Please design the top of a small robot's housing, 10,000 a year. It closes over the face sensor and holds the main board. Heights are from the desk, x runs rearward from the hip axes.

It meets the body at z 97, through the centres of two 16 mm sensor cans at y ±13. The sensor's board is 1.6 thick, with its front at x -23.2 and its upper edge at z 107; a finger may push the cans rearward with 20 N. The main board hangs with its upper face at z 105.6, on 2 mm screws at (-13, ±23.2) and (23, ±23). Columns stand under the rear pair. The body's side walls, inner faces at y ±31.3, pass a screw inward at x -23.9, z 92.5. The back cover brings one screw forward at z 112.9, seated at x 38.4.

A child may press on top with 110 N. The robot must stay under 140 high.

The press and the visible surface lead to a 2.2 mm ABS shell, moulded upright with its outside drawn upward. The rims round the sensor cans end at their widest line, so they draw with the rest.

Four cored bosses, 4.2 mm across at their tips, hold the board. The rear pair stand over the columns, and a press at the back passes through boss and board straight into them. At the front, small pads stand on the body's side walls.

Two ribs at y ±22 reach 4.5 mm down behind the sensor's board, lead-in included, and back its upper edge against a finger.

The side screws lie below the shell's edge, so their bosses hang down inside the body's walls. A solid block from there up to the brow would sink the gloss. Room is cut above each boss, which leaves a thin tab and costs a lifter in the mould. The two nubs on top reach z 126.9 and are cored from inside for the same reason.

The part in FreeCAD (millimetres):

```python
"""Head shell. Brow, top, upper eye rims and nubs, with the board's bosses and the tabs that are screwed to the body."""

import FreeCAD as App
import Part
from FreeCAD import Vector
from math import asin, cos, hypot, pi, radians, sin, sqrt, tan

SIDES = (-1, 1)  # left, right
WALL, RIB, DRAFT, PLAY, FIT = 2.2, 1.2, 0.6, 0.15, 0.25  # play between mouldings, and round bought parts
PILOT = 1.6
BOSS = 4.2
LEAD_IN = 0.3
SHORT_SCREW = 6
EYE_Z, EYE_Y, SEAM = 97, 13, 0.2
FACE_X, FACE_BOW, FACE_LEAN = -34.7, 120, 2
TOP_Z, FLOOR_Z, SLOPE = 114.8, 48.3, 4.3  # heights at x = 0; top and floor open toward the back
BROW_R, CHIN_R = 18.5, 12
CORNER_X, CORNER_Y, CORNER_R, BACK_R = 11.2, 9.6, 27, 45
INNER_ANGLE, TAPER = 4.5, 2.3
COVER_WALL = 2.3
RIM_X, RIM_R, RIM_LIP, RIM_FLARE, RIM_BLEND = -37.8, 12.3, 0.7, 2, 2.5
DISH_X, DISH_R, DISH_FOOT, DISH_ROUND, EYE_BORE, EYE_ROOM = -34, 11, 10, 2, 16.3, 10.5
NUB_X, NUB_Y, NUB_TOP, NUB_TIP, NUB_ROOT, NUB_BLEND = 4.7, 14, 126.9, 3.4, 5.4, 2.5
CHEEK_Y = 31.3
CHEEK_T = 1.6
SIDE_SCREW_X, SIDE_SCREW_Z, SIDE_BOSS_Y = -23.9, 92.5, 25.8
BACK_SCREW_Z = 112.9
BACK_PAD = 3.2
BACK_BLOCK = 8.5
BACK_SLIT = 0.9
SENSOR_RIB_Y, SENSOR_PLAY, SENSOR_LAP, BACKSTOP_L = 22, 0.4, 3.5, 4
CAN_X = -35.2
CAN_L = 12
SENSOR_H = 20
SENSOR_T = 1.6
SENSOR_X = CAN_X + CAN_L
COLUMN_AT = (23, 23)
BOARD_Z = 105.6
BOARD_T = 1.6
BOARD_SCREWS = [(x, s * y) for x, y in ((-13, 23.2), COLUMN_AT) for s in SIDES]


def slope(angle):
    return tan(radians(angle))


def profile(points, corners={}):
    """A face in the XZ plane, rounded at those corners that lie at the given points: {point: radius}."""
    spots = [Vector(x, 0, z) for x, z in points]
    turns = []
    for i, p in enumerate(spots):
        r = corners.get(points[i], 0)
        if r:
            a = (spots[i - 1] - p).normalize()
            b = (spots[(i + 1) % len(spots)] - p).normalize()
            half = a.getAngle(b) / 2
            middle = p + (a + b).normalize() * (r / sin(half) - r)
            turns.append((p + a * (r / tan(half)), middle, p + b * (r / tan(half))))
        else:
            turns.append((p,))
    edges = []
    for i, turn in enumerate(turns):
        edges.append(Part.LineSegment(turns[i - 1][-1], turn[0]).toShape())
        if len(turn) == 3:
            edges.append(Part.Arc(*turn).toShape())
    return Part.Face(Part.Wire(edges))


def block(xs, ys, tip, root, draft=DRAFT):
    """An upright rib or pocket that spans xs and ys at its tip and grows by the draft toward its root."""
    height = abs(tip - root)
    grow = height * slope(draft)
    low, high = (0, grow) if tip < root else (grow, 0)
    x, y = abs(xs[1] - xs[0]) / 2, abs(ys[1] - ys[0]) / 2
    solid = Part.makeWedge(-x - low, 0, -y - low, -y - high, -x - high,
                           x + low, height, y + low, y + high, x + high)
    solid.Placement = App.Placement(Vector(sum(xs) / 2, sum(ys) / 2, min(tip, root)), App.Rotation(Vector(1, 0, 0), 90))
    return solid


def peg(x, y, d, tip, root, draft=DRAFT):
    """An upright boss or core pin, d across at its tip."""
    height = abs(tip - root)
    return Part.makeCone(d / 2 + height * slope(draft), d / 2, height, Vector(x, y, root), Vector(0, 0, tip - root))


def pilot(mouth, way, depth, d=PILOT):
    """A cored hole from its mouth along way, d across at half its depth, with draft and a lead-in."""
    r = lambda z: d / 2 + (depth / 2 - z) * slope(DRAFT)
    mouth, way = Vector(*mouth), Vector(*way)
    lead = Part.makeCone(r(LEAD_IN) + 2 * LEAD_IN, r(LEAD_IN), 2 * LEAD_IN, mouth - way * LEAD_IN, way)
    return lead.fuse(Part.makeCone(r(LEAD_IN), r(depth), depth - LEAD_IN, mouth + way * LEAD_IN, way))


def fin(y, outline, tip, thick):
    """A rib that stands along x, with that outline in x and z: so thick at x = tip, and thicker by the draft behind it."""
    xs, zs = [x for x, z in outline], [z for x, z in outline]
    half = lambda x: thick / 2 + (x - tip) * slope(DRAFT)
    side_view = profile(outline).translated(Vector(0, y - WALL, 0)).extrude(Vector(0, 2 * WALL, 0))
    ends = ((tip - 1, -1), (max(xs) + 1, -1), (max(xs) + 1, 1), (tip - 1, 1), (tip - 1, -1))
    top_view = Part.Face(Part.makePolygon([Vector(x, y + side * half(x), min(zs) - 1) for x, side in ends]))
    return side_view.common(top_view.extrude(Vector(0, 0, max(zs) - min(zs) + 2)))


def about(middle, size):
    return middle - size / 2, middle + size / 2


def swept(face=0.0, top=0.0, floor=0.0, brow_r=BROW_R):
    """The housing's side view, grown at face, top and floor, and swept round the axis of the face's bow."""
    def corner(height, rise):
        x = (FACE_X - face + (EYE_Z - height) * slope(FACE_LEAN)) / (1 + rise * slope(FACE_LEAN))
        return x, height + rise * x

    brow, chin, far = corner(TOP_Z + top, slope(SLOPE)), corner(FLOOR_Z - floor, -slope(SLOPE)), 70
    view = profile([brow, chin, (far, FLOOR_Z - floor - far * slope(SLOPE)), (far, TOP_Z + top + far * slope(SLOPE))],
                   {brow: brow_r, chin: CHIN_R + face})
    centre, up = Vector(FACE_X + FACE_BOW, 0, 0), Vector(0, 0, 1)
    view.rotate(centre, up, -85)
    return view.revolve(centre, up, 170)


def room(inset):
    """What lies more than inset under top, face and floor."""
    return swept(-inset, -inset, -inset, BROW_R - inset)


def top_inside(x):
    return TOP_Z - WALL + x * slope(SLOPE)


def back_x(z):
    """Where the cover's back crosses the centre plane at that height."""
    return CORNER_X - sqrt((BACK_R - CORNER_R) ** 2 - CORNER_Y ** 2) + BACK_R + (z - EYE_Z) * slope(TAPER)


def plan(inset, angle):
    """The cover's plan, set in by inset: straight sides, round corners and a bowed back, tapering toward the floor."""
    top, low, front = 145, 20, -65
    first, last = pi / 2 - radians(angle), asin(CORNER_Y / (BACK_R - CORNER_R))
    flip = lambda p: Vector(p.x, -p.y, p.z)

    def section(z):
        r = CORNER_R + (z - EYE_Z) * slope(TAPER) - inset
        start, middle, end = [Vector(CORNER_X + r * cos(turn), CORNER_Y + r * sin(turn), z)
                              for turn in (first, (first + last) / 2, last)]
        tip = Vector(front, start.y + (start.x - front) * slope(angle), z)
        curves = [
            Part.LineSegment(start, tip),
            Part.LineSegment(tip, flip(tip)),
            Part.LineSegment(flip(tip), flip(start)),
            Part.Arc(flip(start), flip(middle), flip(end)),
            Part.Arc(flip(end), Vector(back_x(z) - inset, 0, z), end),
            Part.Arc(end, middle, start),
        ]
        return Part.Wire([c.toShape() for c in curves])

    return Part.makeLoft([section(low), section(top)], True, True)


def face_shell():
    """Top, face and floor as one wall with both eye rims; body and head are cut from it at the seam."""
    depth = 18

    def turned(face):
        solid = face.revolve(Vector(0, 0, 0), Vector(1, 0, 0), 360)
        solid.Placement = App.Placement(Vector(0, EYE_Y, EYE_Z), App.Rotation(Vector(1, 0, 0), 180))
        return solid

    def front_edges(shape):
        return [e for e in shape.Edges if e.BoundBox.XMax < RIM_X + 0.01]

    rim = turned(profile([(RIM_X, 0), (RIM_X + depth, 0), (RIM_X + depth, RIM_R + depth * slope(RIM_FLARE)), (RIM_X, RIM_R)]))
    shell = swept().fuse(rim)
    shell = shell.makeFillet(RIM_BLEND, [e for e in shell.Edges if isinstance(e.Curve, Part.BSplineCurve)])
    shell = shell.makeFillet(RIM_LIP, front_edges(shell))
    foot, hollow = (DISH_X, DISH_FOOT), (DISH_X + WALL, EYE_ROOM)
    dish = profile([(RIM_X - 1, 0), (RIM_X + depth, 0), (RIM_X + depth, EYE_ROOM), hollow, (hollow[0], EYE_BORE / 2), (DISH_X, EYE_BORE / 2),
                    foot, (RIM_X, DISH_R), (RIM_X - 1, DISH_R)], {foot: DISH_ROUND, hollow: DISH_ROUND / 2})
    shell = shell.cut(turned(dish))
    shell = shell.makeFillet(RIM_LIP * 0.8, [min(front_edges(shell), key=lambda e: e.Curve.Radius)])
    half = shell.common(Part.makeBox(200, 200, 200, Vector(-60, 0, 0)))
    shell = half.fuse(half.mirror(Vector(0, 0, 0), Vector(0, 1, 0)))
    return shell.cut(room(WALL)).common(plan(COVER_WALL + PLAY, INNER_ANGLE))


def rooting():
    """How far ribs and bosses run into the shell's wall."""
    return room(WALL * 0.6).fuse([Part.makeCylinder(EYE_ROOM + 0.5, 10, Vector(DISH_X + WALL / 2, s * EYE_Y, EYE_Z), Vector(1, 0, 0))
                                  for s in SIDES])


def back_pilot(z):
    """The pilot of a cover screw. A slit from it to the wall cores the boss's root."""
    mouth, depth = back_x(z) - BACK_PAD, BACK_BLOCK - 1.3
    end, start, short = mouth - depth, mouth + LEAD_IN, -0.1
    slit = fin(0, [(end + 0.2, z), (start, z), (start, top_inside(start) + short), (end + 0.2, top_inside(end) + short)], end, BACK_SLIT)
    return pilot((mouth, 0, z), (-1, 0, 0), depth).fuse(slit)


def side_pilot(s):
    return pilot((SIDE_SCREW_X, s * (CHEEK_Y - 0.05), SIDE_SCREW_Z), (0, -s, 0), CHEEK_Y - SIDE_BOSS_Y + 0.2)


def boss_relief(s, reach):
    """The room over one of the head's side bosses: it leaves only a thin tab between the boss and the brow."""
    front, low, high, inside = SIDE_SCREW_X - BOSS / 1, SIDE_SCREW_Z + BOSS / 2, TOP_Z + 5, CHEEK_Y - RIB - PLAY
    sections = []
    for x in (front, front + reach):
        grow = (x - front) * slope(DRAFT)
        ys = (s * (SIDE_BOSS_Y - 2 * PLAY), s * (inside + grow))
        corners = ((ys[0], low - grow), (ys[1], low - grow), (ys[1], high), (ys[0], high), (ys[0], low - grow))
        sections.append(Part.makePolygon([Vector(x, y, z) for y, z in corners]))
    return Part.makeLoft(sections, True, True)


seam, over, tab_low = EYE_Z + SEAM / 2, TOP_Z + 5, SIDE_SCREW_Z - BOSS / 2
back, sensor_top, sensor_back = back_x(BACK_SCREW_Z) - BACK_PAD, EYE_Z + SENSOR_H / 2, SENSOR_X + SENSOR_T + FIT
tab_face, lap = CHEEK_Y - (EYE_Z - tab_low) * slope(DRAFT), sensor_top - SENSOR_LAP - 1

parts = []
for s in SIDES:
    tab = block(about(SIDE_SCREW_X, BOSS), (s * SIDE_BOSS_Y, s * tab_face), tab_low, over)
    parts.append(tab.cut(boss_relief(s, 3 * BOSS)))
    for k in SIDES:  # these stand on the cheek
        parts.append(block(about(SIDE_SCREW_X + k * (BOSS - RIB) / 2, RIB - 0.2), (s * (CHEEK_Y - 0.5), s * (CHEEK_Y + CHEEK_T)), seam - SEAM, over))
    rib = block((FACE_X, SENSOR_X + 0.5), about(s * SENSOR_RIB_Y, RIB), seam, over)
    rib = rib.fuse(block((SENSOR_X, SENSOR_X + SENSOR_T + BACKSTOP_L), about(s * SENSOR_RIB_Y, RIB + 0.1), lap, over))  # holds the sensor's upper edge
    rib = rib.cut(block((SENSOR_X, sensor_back), about(s * SENSOR_RIB_Y, 3), sensor_top + SENSOR_PLAY, tab_low))
    rib = rib.cut(block((SENSOR_X + 1.4, sensor_back - 0.1), about(s * SENSOR_RIB_Y, 1.6), lap + 1.2, lap - 0.2, 35))
    parts.append(rib)
parts += [peg(x, y, BOSS, BOARD_Z, over) for x, y in BOARD_SCREWS]
parts.append(block((back - BACK_BLOCK, back - 0.02), about(0, BOSS), BACK_SCREW_Z - BOSS / 2, over))
inner = parts[0].multiFuse(parts[1:]).common(rooting())

head = face_shell().common(Part.makeBox(200, 200, 100, Vector(-100, -100, seam)))
head = head.fuse([Part.makeCone(NUB_ROOT / 2, NUB_TIP / 2, NUB_TOP - TOP_Z + 1, Vector(NUB_X, s * NUB_Y, TOP_Z - 1)) for s in SIDES])
nub_roots = [e for e in head.Edges
             if abs(e.CenterOfMass.z - TOP_Z) < 1
             and hypot(e.CenterOfMass.x - NUB_X, abs(e.CenterOfMass.y) - NUB_Y) < NUB_ROOT]
head = head.makeFillet(NUB_BLEND, nub_roots)
head = head.makeFillet(NUB_TIP * 0.4, [e for e in head.Edges if e.CenterOfMass.z > NUB_TOP - 0.01])
head = head.cut([peg(NUB_X, s * NUB_Y, NUB_TIP / 2, NUB_TOP - 6, TOP_Z - 3, 4) for s in SIDES])  # cored
head = head.fuse(inner).removeSplitter()
head = head.cut([pilot((x, y, BOARD_Z), (0, 0, 1), SHORT_SCREW - BOARD_T + 1 + max(x, 0) / 8) for x, y in BOARD_SCREWS])
head = head.cut([side_pilot(s) for s in SIDES] + [back_pilot(BACK_SCREW_Z)])

result = head
Part.show(result)
```
